A cargo drone's rear legs swing on hinges, each held between two of these ears. The datum is the hinge axis.

- The hinge pin is 16 mm in diameter and runs sideways.
- A 6 mm aluminium frame plate stands upright, its face 42 mm ahead of the axis. An 80 mm wide aluminium longeron starts at that face; its underside is 530 mm above the axis.
- The leg's root between the two ears is 53 mm wide and must turn freely from -10 to +25°.
- A hard touchdown puts 12 kN downward and 5.6 kN forward on the pair.
- The frame plate is weak against pushes square to its face. It is cut out behind the ears between about 350 and 520 mm above the axis.
- A 30 mm aluminium tube backs the plate. It is welded to the plate's front face midway between the ears, 10 mm above the axis, and runs forward to the next frame.
- Frame and longeron are 6061; their weld zones yield at 115 MPa.
- Eight are needed a year.

What matters here is getting the load into a thin plate. A short ear would push on one spot of the 6 mm frame. So the ear grows into a post 550 mm high, welded to the frame wherever there is plate behind it and ending under the longeron, where it is still 30 mm deep. It acts as a stiffener. The tube ahead of the plate takes the forward push; the downward load, 42 mm behind the plate, tries to tilt the ear, and the post carries that moment up to the longeron.

It is laser-cut from 8 mm 6061, to weld to its neighbours. Each ear takes half of 13.2 kN. On the pin that is 6,600 / (8 × 16) = 52 MPa. Beside the hole, 23.9 mm of width gives 35 MPa. The post bends most just above the eye, where it is 55 mm deep: (6,000 × 42 + 2,800 × 10) / (8 × 55² / 6) = 69 MPa. All three are below the 115 MPa of a weld zone.

The eye has a 20 mm radius. Its 16.1 mm hole is drilled only after welding, in line with its partner, because weld shrinkage would put pre-cut holes out of line.

The part in CadQuery (millimetres):

```python
"""Leg lug."""

import math
import cadquery as cq

FIRE_Y = 3500
FRAME = 6
JACK_Y = 3973
FIRE_FRAME_Y = FIRE_Y + FRAME / 2
BOX = 40
AFT_LONGERON = (400, 1140, FIRE_FRAME_Y, JACK_Y - FRAME)
LUG, LUG_R, LUG_REACH = 8, 20, 42
HINGE_HOLE = 16.1
KNEEL_Z = 590

z = KNEEL_Z
head = 30
d = HINGE_HOLE
edge = 13

top = AFT_LONGERON[1] - BOX / 2 - z

# About its eye, with its base toward -x and y up.
result = (
    cq.Workplane("XY")
    .moveTo(-LUG_REACH, -LUG_R)
    .lineTo(0, -LUG_R)
    .threePointArc((LUG_R, 0), (edge, math.sqrt(LUG_R**2 - edge**2)))
    .lineTo(edge, 60)
    .lineTo(head - LUG_REACH, top)
    .lineTo(-LUG_REACH, top)
    .close()
    .moveTo(0, 0)
    .circle(d / 2)
    .extrude(LUG)
)
```
